Design the hub that lets a drive's carrier plate swing a little under a cover.

- The carrier is a steel plate 5 mm thick. Its upper face lies 19.0 mm below the cover.
- A fixed post, 12 mm in diameter, hangs from the cover through the hub. It has a head below the carrier, 25.0 mm from the cover.
- Two plastic bushes run on the post: 12 mm bore, 14 mm outside, 9 mm long, each with a 1 mm flange that bears on an end of the hub.
- Total end play 0.2 mm.
- The swing is under 2 degrees each way. Drive pull and motor weight tilt the hub with about 4 N m.
- It must never work loose from the carrier. Four a year.

Five millimetres of plate can't resist tilting, so the hub uses all the height there is. Over the plate it stands 17.8 mm, which with one flange and 0.2 mm of play fills the 19.0 mm. With the plate's own 5 mm, the bore is 22.8 mm long.

The bushes then sit 13.8 mm apart between centres, and 4 N m loads each with 290 N, or 290 / (12 x 9) = 2.7 MPa. Plastic bears that at such slow motion.

The body is 24 mm across. A 19 mm spigot, as long as the plate is thick, drops into the plate and locates the hub for welding. That calls for S235, because free-cutting steel welds badly. The 14 mm seat is reamed after welding, when the heat has done its distorting, and both ends are chamfered for the bushes.

The part in CadQuery (millimetres):

```python
"""Pivot boss, drawn upside down: z = 0 is its end next to the cover, 1.2 below it, and z points down to the carrier."""

import cadquery as cq

POST_BUSH = 14
LEVER_T, BOSS_D, BOSS_L, BOSS_SPIGOT = 5, 24, 17.8, 19
LEAD_IN = 0.5  # chamfer of shaft ends and bores


def make_pivot_boss():
    return (
        cq.Workplane("XY")
        .circle(BOSS_D / 2)
        .extrude(BOSS_L)
        .faces(">Z")
        .workplane()
        .circle(BOSS_SPIGOT / 2)
        .extrude(LEVER_T)
        .faces(">Z")
        .workplane()
        .hole(POST_BUSH)
        .faces("<Z or >Z")
        .edges()
        .chamfer(LEAD_IN)
    )


result = make_pivot_boss()
```
